This is the ground plate of a benchtop machine that winds tape round a hand-held wire harness. Places count from its middle, x to the right, y to the rear.

The pedestal's two flanges cover 200 x 110 mm. Their eight M6 screws, at x ±22.5 and ±67.5, y ±46.5, reach 7 mm below them. Four rubber feet, 25 mm across, have M6 screws that reach 7 mm above them. Four M3 screws with 6.7 mm heads, at x -59 and 39, y -12.5 and 20.5, must be reached from below. A loose tape holder stands at the front left.

Operators push the harness up or down with 40 N, 90 mm ahead of the middle. The machine may neither tip nor walk. All else weighs 4.2 kg, centred near the middle; the limit is 12 kg. Bench space is 350 x 300 mm. We build 200 a year.

The plate has to hold the machine down, so it is ballast: mild steel, 300 x 250 x 10 mm, 5.8 kg. That makes 10 kg in all.

The feet stand on 250 x 200 mm. A push down, 90 mm ahead of the middle, falls inside the front feet at 100 mm. A push up acts 190 mm ahead of the rear feet: 40 x 0.19 = 7.6 N m, against 10 x 9.81 x 0.1 = 9.8 N m of weight. The other parts' 4.2 kg alone would give 4.1 N m, and the machine would tip. Whether it walks is to be tested.

The outline is laser cut, with 12 mm corners. All twelve M6 holes are drilled and tapped right through in a jig; screws that reach 7 mm in end 3 mm short of the far face. Four 8 mm holes pass the M3 heads and their key. Powder coating keeps rust off, and the threads are plugged meanwhile so that they stay to size.

The model, in build123d:

```python
"""Base plate."""

from build123d import *

def grid(dx, dy, about=(0, 0)):
    return [(about[0] + i * dx / 2, about[1] + j * dy / 2) for i in (-1, 1) for j in (-1, 1)]


BASE_L, BASE_W, BASE_T, BASE_R = 300, 250, 10, 12
FEET = grid(250, 200)
FLANGE_PITCH, FLANGE_SCREW_Y = 45, 46.5
FLANGE_SCREW_X = [(k - 1.5) * FLANGE_PITCH for k in range(4)]
BASE_HOLES = FEET + [(x, side * FLANGE_SCREW_Y) for x in FLANGE_SCREW_X for side in (-1, 1)]
SUPPLY_AT = (-10, 4)
SUPPLY_HOLES = (98, 33)
SUPPLY_SCREWS, KEY_WAY_D = grid(*SUPPLY_HOLES, SUPPLY_AT), 8  # key and screws pass through the base
DOWN = (Align.CENTER, Align.CENTER, Align.MAX)


def level(points, z):
    return [Pos(*p, z) for p in points]


def drill(places, d, depth):
    """Holes that run from each place down its -Z."""
    with Locations(*places):
        Cylinder(d / 2, depth, align=DOWN, mode=Mode.SUBTRACT)


with BuildPart() as base:
    with BuildSketch():
        RectangleRounded(BASE_L, BASE_W, BASE_R)
    extrude(amount=BASE_T)
    drill(level(BASE_HOLES, BASE_T), 6, BASE_T)  # M6
    drill(level(SUPPLY_SCREWS, BASE_T), KEY_WAY_D, BASE_T)

result = base.part
```
